Five hundred pistons a year are needed for a gripper's air cylinder, 32 mm bore, up to 6 bar on either side. The chamber is 29 mm long and the stroke must be 11.2 mm, ended in front by metal on metal and behind by a polyurethane washer, 20 x 28 x 3 mm, which the piston carries and which may give 0.4 mm. A 10 mm rod with an M6 stud holds the piston in the middle. The stud stands 15.2 mm past the rod's shoulder and takes a lock nut 10 mm across flats and up to 8 mm high; a 4.5 x 1 mm O-ring on the stud seals the hole. The outside carries a 27 x 2.5 mm O-ring and a split guide ring 4 mm wide and 1.5 mm thick. Air enters about 9 mm off the axis in front and 6 mm off it behind.

Chamber less stroke leaves 17.8 mm. The washer stands 0.4 mm proud, so the piston is 17.4 mm long, and once the washer has given that much, metal stops it.

The guide ring should carry all side load, so the 6061 body is only 31.6 mm across and stays off the bore. The seal's groove has a 27.7 mm root. That leaves 2.15 mm for a 2.5 mm cord, a squeeze of 14 per cent, light enough for a sliding O-ring.

The nut sinks into a recess 16 mm wide and 9.8 mm deep, which hides the stud as well and costs no length. In front the piston stops on a narrow ring, 17.5 to 20 mm across and 0.5 mm proud, so that air can spread over the face at once. Behind, a small barb holds the washer without glue.

Everything is round, so it is turned: outside, grooves and hole in one chucking, then the back.

The part in CadQuery (millimetres):

```python
"""Piston."""

import cadquery as cq

EDGE = 0.3
BARREL_L = 38
BORE = 32
SEAL_RAMP = 1.2  # length of the lead-in that a seal passes
SPIGOT_L = 4.5
PISTON_D, PISTON_WEB = 31.6, 7.6
STOP_D, RELIEF_D, RELIEF = 20, 17.5, 0.5  # the piston stops on a narrow ring, and air comes in on both sides of it
PISTON_ROOT = 27.7
PISTON_W = 3.3
PISTON_AT = 2.2
BAND_ROOT = 28.9
BAND_GROOVE = 4.2
BAND_AT = 8.4
NUT_ROOM_D, PISTON_HOLE = 16, 6.1
BUMPER_L = 3
BARB_D, BARB_ROOT, BUMPER_SEAT = 21.2, 20.4, 2.6
STROKE = 11.2
PISTON_L = BARREL_L - 2 * SPIGOT_L - STROKE - (BUMPER_L - BUMPER_SEAT)
NUT_ROOM = PISTON_L - PISTON_WEB


def turned(corners):
    """A turned piece from the corners (radius, z) of its half section."""
    return cq.Workplane("XZ").polyline(corners).close().revolve(360, (0, 0), (0, 1))


def ring(inner_d, outer_d, start, width):
    return cq.Workplane("XY", origin=(0, 0, start)).circle(outer_d / 2).circle(inner_d / 2).extrude(width)


r, stop, land, barb, hole = PISTON_D / 2, STOP_D / 2, PISTON_L - BUMPER_SEAT, BARB_D / 2, PISTON_HOLE / 2
piston = (
    turned([(0, 0), (stop, 0), (stop, RELIEF), (r - EDGE, RELIEF), (r, RELIEF + EDGE), (r, land - EDGE), (r - EDGE, land),
            (BARB_ROOT / 2, land), (barb, PISTON_L - EDGE), (barb - EDGE, PISTON_L), (0, PISTON_L)])
    .faces(">Z").workplane().cboreHole(PISTON_HOLE, NUT_ROOM_D, NUT_ROOM)
    .cut(ring(PISTON_ROOT, BORE, PISTON_AT, PISTON_W))
    .cut(ring(BAND_ROOT, BORE, BAND_AT, BAND_GROOVE))
    .cut(cq.Workplane("XY").circle(RELIEF_D / 2).extrude(RELIEF))
    # lead-in for the centre O-ring
    .cut(turned([(0, RELIEF), (hole + EDGE, RELIEF), (hole, RELIEF + SEAL_RAMP), (0, RELIEF + SEAL_RAMP)]))
)

result = piston
```
